The deck of a field sprayer carries its equipment. Positions are x/y in mm from the frame's front left corner.

- Frame: 1,640 × 820. Rails 40 wide run along front and rear, and cross at x 400, 565, 668, 858 and 1,620. Keep y above 792 free for an earth screw.
- M6 into rails: 250/20, 1230/20, 400/210, 400/620, 1620/210, 1620/620, 400/669, 400/715.
- Pump, M8: 700/132, 825/132. Valve, M4: 47/384, 81/356.
- 30 mm holes, lined with grommets: 762/680, 330/340, 353/430, 353/746.
- Openings: 142 × 182, corners R33, at 85/180 for the canister, 140 × 180, whose cradle hangs below; 90 × 104 at 82/692 for the heat sink, 78 × 92.
- Tapping screws 4.2 mm, up to 17 mm deep, from below: 40/73, 130/73, 40/287, 130/287. From above: 29/535, 165/535, 246/535, 274/535, 30/624, 134/624, 30/760, 134/760, 204/555, 411/490, 539/490.
- Canister 100 N, doubled by bumps. Wet; two yearly.

Fifteen tapping screws that bite up to 17 mm deep point to plywood. It holds the screws without nuts, and a router cuts outline, openings and holes from one sheet. Varnish keeps the wet out.

At 22 mm thick, the 3 mm pilot holes can go 18 mm deep and still stay blind, so none of these fifteen screws opens a path for water. The cradle's four pilots are drilled from below, the others from above.

The board is 1,640 × 790 mm. It still rests on 10 mm of the rear rail and leaves the earth screw free.

The canister's opening weakens the left end most. There 200 N, 140 mm from the front rail on a span of 740, bends the board with 22,700 N mm. The 224 mm of board beside the opening takes that at 1.3 MPa. The strip outside the opening is only 14 mm wide; I count on it for nothing.

CAD program (CadQuery, mm):

```python
"""Deck.

x = 0 lies 1010 to the right of the frame's front left corner, y = 0 on the frame's front edge, and z = 0 on the deck's underside.
The far side is the left one, and the row runs along y.
"""

import cadquery as cq

PROFILE = 40
CLEAR = {4: 4.5, 6: 6.6, 8: 9}  # clearance holes
FRAME_W = 1260
OVERHANG = 380  # deck and cross rails, beyond the far legs
FACE_X = FRAME_W / 2
LEG_X = FACE_X - PROFILE / 2
FRONT_Y = PROFILE / 2
FAR_END = -FACE_X - OVERHANG
DECK_L, DECK_W, DECK_T, DECK_R = FRAME_W + OVERHANG, 790, 22, 4
DECK_FRONT_SCREWS = (-760, 220)
DECK_SIDE_SCREWS = (210, 620)
GROMMET_HOLE, CABLE_HOLE_AT, HOSE_HOLE_AT = 30, (-248, 680), (-680, 340)
DROP_X = -657  # the cables of the supply and the spray valve go down through the deck here
CLIP_SCREW = 15
PILOT, PILOT_DEPTH = 3, 18
MOTOR_B = 125
MOTOR_C = 56
MOTOR_X = -366  # the shaft's shoulder
MOTOR_MIDDLE = MOTOR_X + MOTOR_C + MOTOR_B / 2  # between its feet
PUMP_X = MOTOR_MIDDLE
PUMP_Y = 100
PUMP_FOOT_Y = 32
PUMP_FOOT_HOLES = 125
CAN_X = -925
CAN_Y = 180
CAN_W = 140
CAN_D = 180
CAN_R = 32
SEAT_PLAY = 1
CRADLE_W = CAN_W + 2 * SEAT_PLAY
CRADLE_L = CAN_D + 2 * SEAT_PLAY
CRADLE_HOLES = (90, 214)  # across and along the row
VALVE_X, VALVE_Y = -945, 370  # the pressure regulator, under the deck's far edge
VALVE_HOLES = ((-14, 18), (14, -16))
BOX_X = -860
BOX_Y = 590
GLAND_YS = {"valve": -160, "radio": 18, "pump": 64, "motor": 110, "supply": 156}
DIN_Y, DIN_RAILS = -55, {"Mounting rail": (-53, 166, 136), "Short mounting rail": (110, 44, 28)}  # EN 60715, 35 x 7.5: middle, length, and between the screws
INVERTER_AT = (-68, 102)
INVERTER_HOLES = (104, 136)
LOOM_X = 74
LOOM_Y = -35
LOOM_SCREW = 20
RECEIVER_AT = (-535, 490)
RECEIVER_HOLES = 128
SINK_W = 90
SINK_L = 104
SINK_R = 10
DIN_HOLES = [(x + s * apart / 2, DIN_Y) for x, _, apart in DIN_RAILS.values() for s in (-1, 1)]
INVERTER_FEET = [(INVERTER_AT[0] + s * INVERTER_HOLES[0] / 2, INVERTER_AT[1] + t * INVERTER_HOLES[1] / 2) for s in (-1, 1) for t in (-1, 1)]
CORD_D = 10
DECK_SCREWS = [(x, FRONT_Y) for x in DECK_FRONT_SCREWS] + [(s * LEG_X, y) for s in (1, -1) for y in DECK_SIDE_SCREWS]
PUMP_BOLTS = [(PUMP_X + s * PUMP_FOOT_HOLES / 2, PUMP_Y + PUMP_FOOT_Y) for s in (-1, 1)]
CRADLE_SCREWS = [(CAN_X + s * CRADLE_HOLES[0] / 2, CAN_Y + t * CRADLE_HOLES[1] / 2) for s in (-1, 1) for t in (-1, 1)]
GROMMETS = [CABLE_HOLE_AT, HOSE_HOLE_AT, *[(DROP_X, BOX_Y + GLAND_YS[name]) for name in ("valve", "supply")]]
LOOM_HOLE = (LOOM_X - LOOM_SCREW, LOOM_Y)
FLOOR_HOLES = [*DIN_HOLES, *INVERTER_FEET, LOOM_HOLE]
BOX_SCREWS = [(BOX_X + x, BOX_Y + y) for x, y in FLOOR_HOLES]
RECEIVER_SCREWS = [(RECEIVER_AT[0] + s * RECEIVER_HOLES / 2, RECEIVER_AT[1]) for s in (-1, 1)]
SINK_AT = (BOX_X + INVERTER_AT[0], BOX_Y + INVERTER_AT[1])
VALVE_SCREWS = [(VALVE_X - along, VALVE_Y - across) for across, along in VALVE_HOLES]
CLIPS = {"pump": 8, "motor": CORD_D}  # the cables that are clipped over the far side rail, and their diameters
CLIP_SCREWS = [(-LEG_X, BOX_Y + GLAND_YS[name] + CLIP_SCREW) for name in CLIPS]


def rounded_plate(middle, length, width, radius):
    """A plate as thick as the deck, with rounded corners."""
    return (
        cq.Workplane("XY")
        .center(*middle)
        .rect(length, width)
        .extrude(DECK_T)
        .edges("|Z")
        .fillet(radius)
    )


def make_deck():
    deck = (
        rounded_plate((FAR_END + DECK_L / 2, DECK_W / 2), DECK_L, DECK_W, DECK_R)
        .cut(rounded_plate(SINK_AT, SINK_W, SINK_L, SINK_R))
        .cut(rounded_plate((CAN_X, CAN_Y), CRADLE_W, CRADLE_L, CAN_R + SEAT_PLAY))
    )
    for d, places in ((CLEAR[4], VALVE_SCREWS), (CLEAR[6], DECK_SCREWS + CLIP_SCREWS), (CLEAR[8], PUMP_BOLTS), (GROMMET_HOLE, GROMMETS)):
        deck = deck.faces(">Z").workplane(origin=(0, 0, 0)).pushPoints(places).hole(d)
    deck = (
        deck.faces(">Z")
        .workplane(origin=(0, 0, 0))
        .pushPoints(BOX_SCREWS + RECEIVER_SCREWS)
        .hole(PILOT, PILOT_DEPTH)
    )
    # the cradle is screwed on from below
    cradle_pilots = cq.Workplane("XY").pushPoints(CRADLE_SCREWS).circle(PILOT / 2).extrude(PILOT_DEPTH)
    return deck.cut(cradle_pilots)


result = make_deck()
```
